Please design the mount that hangs a servomotor beside a cast housing and lets its belt be tensioned. Origin: the worm's axis where it leaves the housing face (z = 0); x points to the motor.

Housing: four M5 threads, 12 deep, at (−32, ±30) and (47, ±14). The casting ends at x = 57. The worm's 20 mm shaft comes out at the origin. Its 74 mm pulley begins at z = 7, and the belt runs from z = 11 to 26.

Motor: axis at x = 128.8, with 2 mm of travel each way. It lies behind the mount, weighs 4.3 kg and has an 80 mm square flange with a 70 mm spigot, 3 mm high, and four 6.6 mm holes on a 90 mm circle, screwed from the motor's side. The belt pulls it toward the worm with up to 700 N.

Everything passes through an opening from x = −45 to 198. Dry enclosure; 300 a year.

A flat plate does the whole job, since housing face and motor flange lie in one plane. It is laser-cut from 6 mm S235. The motor's 70 mm register and M6 threads are then machined in one set-up, and the plate is zinc plated.

Six millimetres gives the M6 screws a thread as long as their diameter and leaves 1 mm below the worm's pulley. The belt pulls 18.5 mm in front of the housing face, a bending moment of 700 × 18.5 = 13 Nm. Across the inner pair of slots, 69 mm of width remains, and the stress there is about 31 MPa.

Four slots, 5.5 mm wide and 4.5 mm between end centres, give the travel. The plate is 216 × 80 mm and stays inside the opening. Its housing end is a fork with a 38 mm gap, which keeps clear of the worm's shaft wherever the plate is set.

The part in CadQuery (millimetres):

```python
"""Tilt motor plate. Origin on the motor's axis, so the worm's axis is at x = -128.8; z = 0 is the housing face."""

import cadquery as cq

TILT_SPAN = 128.8
MOUNT_T = 6
MOTOR_W = 80
MOTOR_SPIGOT = 70
CLEAR = {3: 3.2, 4: 4.5, 5: 5.5, 6: 6.6, 8: 9, 10: 11}

TILT_SLOTS = [(x - TILT_SPAN, y) for x, half in ((-32, 30), (47, 14)) for y in (-half, half)]   # clear of belt and pulley


def motor_plate(blank, slots):
    """The slots tension the belt; servo 80 input"""
    return (
        blank.copyWorkplane(cq.Workplane("XY"))
        .circle(MOTOR_SPIGOT / 2)
        .polarArray(90 / 2, 45, 360, 4)
        .circle(6 / 2)
        .pushPoints(slots)
        .slot2D(4.5 + CLEAR[5], CLEAR[5])
        .cutBlind(MOUNT_T)
    )


fork = (
    cq.Workplane("XY")
    .box(81, 38, MOUNT_T, centered=(False, True, False))
    .translate((-TILT_SPAN - 60, 0, 0))
    .edges("|Z and >X")
    .fillet(17)
)

blank = (
    cq.Workplane("XY")
    .box(TILT_SPAN + 43 + 44, MOTOR_W, MOUNT_T, centered=(False, True, False))
    .translate((-TILT_SPAN - 43, 0, 0))
    .edges("|Z")
    .fillet(3)
    .cut(fork)
)

result = motor_plate(blank, TILT_SLOTS)
```
